A UPS rests on ledge rails in a 19-inch rack, and this part ties its right side to the front post so that it cannot slide out. It carries no weight, but must hold a 200 N forward pull alone, in a dry room; 30,000 are needed a year.

Measure depth from the post's front face, width outward from the UPS's side and height from the rack's unit line. The UPS has M4 threads at depths of 22 and 47 mm and heights of 24.45 and 68.45 mm; the post takes M5 screws at width 12.55 mm, heights 50.8 and 82.55 mm, and its inner edge is at width 5 mm.

Rail screws with 13 mm washers occupy the same column at 6.35 and 38.1 mm and must stay accessible, the rail's web stands at width 2.5 mm behind the post, its ledge tops out at 2.95 mm, the standard panel edge is at width 21.3 mm, and the space ends at height 88.9 mm.

Only 2.5 mm separates the UPS from the rail, so I use an angle folded from 2 mm DC01 and sink the screws. Countersinks of 8 mm take M4 heads 7.5 mm across and leave a 0.75 mm land.

The angle is 84 mm high, which keeps it 1.5 mm above the ledge. Its short leg reaches the panel edge and has two slots, 9.5 × 6.5 mm, with most of their spare length outward. A 14 mm notch clears the upper rail washer by 0.5 mm above and below, and the lower corner is cut away for the other. The rack's 12.7 mm hole spacing leaves just 2.45 mm between notch and slot.

Taking only the 43 mm of leg above the notch, the pull gives 200 × 9.55 / (43 × 2² / 6) = 67 MPa, under half of DC01's 140 MPa minimum yield.

The volume suits a progressive die. The rear countersinks end 3 mm from the edge, so the outline is cut after they are coined. Zinc plate protects the steel.

CAD program (OpenSCAD, mm):

```openscad
/*
Ear right.

x = 0 is the UPS's side and +y is rearward. y = 0 is the short leg's front face, 2 mm in front of the post's front face;
z = 0 is the ear's lower edge, 4.45 mm above the rack's unit line.
*/

$fn = 96;

EAR_T = 2;
EAR_R = EAR_T / 2;
EAR_BEND = EAR_T + EAR_R;
RACK_COLUMNS = 465.1;
RACK_PANEL = 482.6;
RACK_PATTERN = [-38.1, -6.35, 6.35, 38.1];
UPS_WIDTH = 440;
HEIGHT = 88;
FRONT_HOLES = [for (z = RACK_PATTERN) HEIGHT / 2 + z];
EAR_H = 84;
EAR_L = 56;
EAR_CORNER_R = 1.5;
EAR_W = (RACK_PANEL - UPS_WIDTH) / 2;
EAR_RACK_Z = [for (z = FRONT_HOLES) z + EAR_H - HEIGHT];
// over the rack's upper two holes, their spare length outward
SLOT_X = (RACK_COLUMNS - UPS_WIDTH) / 2 + 1;
SLOT_L = 9.5;
SLOT_W = 6.5;
// room for the rail's two screws, on centring washers of 13
NOTCH_X = 5;
NOTCH_H = 14;
NOTCH_R = 6;
CUT_H = 11;
EAR_HOLE = 5.5;
EAR_HOLES_Y = 36.5;
EAR_HOLE_PITCH = [25, 44];
EAR_SINK = 8;  // sinks an M4 screw to DIN 965 flush: its head is 7.5 across
EAR_HOLES = [
    for (i = [-1, 1], j = [-1, 1])
        [EAR_HOLES_Y + i * EAR_HOLE_PITCH[0] / 2, EAR_H / 2 + j * EAR_HOLE_PITCH[1] / 2]
];
NOTCHES = [
    [-NOTCH_H, CUT_H],
    [EAR_RACK_Z[1] - NOTCH_H / 2, EAR_RACK_Z[1] + NOTCH_H / 2]
];
eps = 0.01;

// Points of a quarter of the bend, from angle a0 to a1.
function bend(r, a0, a1) = [
    for (i = [0 : $fn / 4])
        let (a = a0 + (a1 - a0) * i / ($fn / 4))
        [EAR_BEND + r * cos(a), EAR_BEND + r * sin(a)]
];

// Cutter for a round-cornered notch in the short leg, open to the outside.
module notch(z0, z1) {
    translate([NOTCH_X, z0])
        offset(r = NOTCH_R)
            offset(delta = -NOTCH_R)
                square([EAR_W + NOTCH_H - NOTCH_X, z1 - z0]);
}

// Cutter that rounds the corner at [x, z]; side is 1 for an upper corner, -1 for a lower one.
module corner(x, z, side) {
    translate([x - EAR_CORNER_R, z - side * EAR_CORNER_R])
        scale([1, side])
            difference() {
                square(EAR_CORNER_R + eps);
                circle(r = EAR_CORNER_R);
            }
}

module slot() {
    hull()
        for (i = [-1, 1])
            translate([i * (SLOT_L - SLOT_W) / 2, 0])
                circle(d = SLOT_W);
}

// Countersunk hole along x, its head at the inner face of the long leg.
module csk_hole() {
    rotate([0, 90, 0]) {
        translate([0, 0, -eps])
            cylinder(h = EAR_T + 2 * eps, d = EAR_HOLE);
        translate([0, 0, EAR_T - EAR_SINK / 2])
            cylinder(h = EAR_SINK / 2 + eps, r1 = 0, r2 = EAR_SINK / 2 + eps);
    }
}

difference() {
    // folded sheet
    linear_extrude(EAR_H)
        polygon(concat(
            [[0, EAR_L]],
            bend(EAR_BEND, 180, 270),
            [[EAR_W, 0], [EAR_W, EAR_T]],
            bend(EAR_R, 270, 180),
            [[EAR_T, EAR_L]]
        ));

    // short leg: notches, rounded corners and rack slots
    translate([0, EAR_T + eps, 0])
        rotate([90, 0, 0])
            linear_extrude(EAR_T + 2 * eps) {
                for (n = NOTCHES) {
                    notch(n[0], n[1]);
                    corner(EAR_W, n[1], -1);
                }
                for (z = [NOTCHES[1][0], EAR_H])
                    corner(EAR_W, z, 1);
                for (i = [2, 3])
                    translate([SLOT_X, EAR_RACK_Z[i]])
                        slot();
            }

    // long leg: rounded corners and countersunk holes
    translate([-eps, 0, 0])
        rotate([90, 0, 90])
            linear_extrude(EAR_T + 2 * eps) {
                corner(EAR_L, 0, -1);
                corner(EAR_L, EAR_H, 1);
            }
    for (p = EAR_HOLES)
        translate([0, p[0], p[1]])
            csk_hole();
}
```
